A bottle filling machine stands on a welded cabinet. Two long rails, front and rear, carry its steel deck between the corner legs.

- The legs' facing sides are 1,030 mm apart. Positions below are from the middle of that span and from the deck's underside.
- Deck: lies on the rail, with countersunk M6 holes over the rail's centreline at ±300 mm.
- Rear rail: the door's M5 screws enter its outer face at 0 and ±420 mm, 60 mm down. Two M5 screws come up from below at ±380 mm on the centreline.
- Front rail: cables up to 15 mm across pass vertically at 451 mm, to the left as seen from outside. A rubber grommet for a 24 mm hole, with an 18 mm bore, guards them in the rail's underside.
- Load: 1,500 N spread along each rail.
- Wiped with disinfectant.
- 80 a year.

I cut the rail from 80 x 40 x 3 mm rectangular tube in 304, which stands the disinfectant and welds to the legs. Set on edge, it bends under 1,500 N with 1,500 x 1.03 / 8 = 193 N m. Over a section modulus of about 14,000 mm³ that is 14 MPa, and the sag is about 0.2 mm.

A 3 mm wall is too thin to tap well, so every screw gets a rivet nut: 9 mm holes for M6 on top, 7 mm holes for M5 in the outer face and underneath. The cable way is a 24 mm hole through both the top and bottom walls, near the end where bending is low.

Front and rear need different holes, but none of them clash. I drill the full set in every rail, so one saw length and one drilling jig serve both places.

The model, in CadQuery:

```python
"""Long top rail. The origin is the tube's middle, 40 mm below the deck's underside; z is up, and +y faces out of the cabinet."""

import cadquery as cq

RIVET_NUTS = {4: (6, 10), 5: (7, 11), 6: (9, 14)}
TOP_W = 1250
OVERHANG = 30
CAB_W = TOP_W - 2 * OVERHANG
LEG, RAIL, TOP_RAIL, WALL = 80, 40, 80, 3
LONG = CAB_W - 2 * LEG
DOOR_PITCH = 420
DECK_PITCH = 300
WAY_D = 24
SCREEN_X = -451
ROOF_BOLT = 380


def box_section(w, h, wall, length):
    outer = cq.Workplane("XY").box(length, w, h).edges("|X").fillet(wall + 1)
    inner = cq.Workplane("XY").box(length, w - 2 * wall, h - 2 * wall).edges("|X").fillet(1)
    return outer.cut(inner)


length = LONG
height = TOP_RAIL
way = -SCREEN_X

door_holes = (
    cq.Workplane("XZ", origin=(0, RAIL / 2, (RAIL - height) / 2))
    .pushPoints([(k * DOOR_PITCH, 0) for k in (-1, 0, 1)])
    .circle(RIVET_NUTS[5][0] / 2)
    .extrude(WALL)
)
deck_holes = (
    cq.Workplane("XY", origin=(0, 0, height / 2))
    .pushPoints([(s * DECK_PITCH, 0) for s in (-1, 1)])
    .circle(RIVET_NUTS[6][0] / 2)
    .extrude(-WALL)
)
way_hole = (
    cq.Workplane("XY", origin=(way, 0, height / 2))
    .circle(WAY_D / 2)
    .extrude(-height)
)
roof_holes = (
    cq.Workplane("XY", origin=(0, 0, -height / 2))
    .pushPoints([(s * ROOF_BOLT, 0) for s in (-1, 1)])
    .circle(RIVET_NUTS[5][0] / 2)
    .extrude(WALL)
)

result = (
    box_section(RAIL, height, WALL, length)
    .cut(door_holes)
    .cut(deck_holes)
    .cut(way_hole)
    .cut(roof_holes)
)
```
